- **Needed:** 4,000 a year, two to a barrow wheel. Each carries one end of the wheel's hub in a bearing block and turns with the hub.
- **Datum:** the hub's end face, on the axis.
- **Hub, inward:** iron, bored 18 H7. The mouth opens to 20 mm at the face, at 30° a side. Spoke vents enter the bore from 77 mm deep and must stay open.
- **Block, outward:** plain and greased, bored 20.5 mm, 58 mm long. It starts 0 to 2 mm from the face as the wheel wanders.
- **Projection:** at most 10 mm beyond the block, with nothing sharp.
- **Load:** 1.5 kN at the block's middle in a kerb blow; 0.75 kN in rolling, turning round the axle; at most 2.3 N m of friction torque.
- **Environment:** outdoors, with grease renewed by hand.
- It must not creep in or out of the hub.

Bright S235 bar of 20 mm already suits the block, so the journal keeps its stock surface and only the ends are turned.

The inner end is a shank of 18.04 mm, a press fit in the 18 mm bore. It is 36 mm long, twice its diameter, and stops well short of the vents. A short taper to 17.2 mm starts it straight. A 30° cone between shank and journal seats in the mouth of the bore, so the press has a definite stop.

The shank is the weakest section. The load acts up to 33 mm from where it begins: 1,500 N x 33 mm / 576 mm³ = 86 MPa, which mild steel carries easily.

The journal is 65 mm long. Its 4 mm end radius starts at 61 mm, beyond the block's furthest reach of 60 mm, and it projects 7 mm at most.

The model, in CadQuery:

```python
"""Axle. One stub: the journal above z = 0, the shank below."""

from math import radians, tan
import cadquery as cq

BORE_D = 18  # reamed H7 right through, so that both axles lie in line
LEAD_IN_L = 1.5
JOURNAL_D = 20  # runs in the barrow's greased plain blocks, bored 20.5
JOURNAL_L = 65
AXLE_END_R = 4
SHANK_D = BORE_D + 0.04
SHANK_L = 36
SHANK_TIP_D = 17.2
SEAT_ANGLE = 30  # a side
SHANK_SEAT_L = (JOURNAL_D - SHANK_D) / 2 / tan(radians(SEAT_ANGLE))

axle = (
    cq.Workplane("XZ")
    .polyline([
        (0, -SHANK_L),
        (SHANK_TIP_D / 2, -SHANK_L),
        (SHANK_D / 2, LEAD_IN_L - SHANK_L),
        (SHANK_D / 2, -SHANK_SEAT_L),
        (JOURNAL_D / 2, 0),
        (JOURNAL_D / 2, JOURNAL_L),
        (0, JOURNAL_L),
    ])
    .close()
    .revolve(360, (0, 0, 0), (0, 1, 0))
    .faces(">Z")
    .edges()
    .fillet(AXLE_END_R)
)

result = axle
```
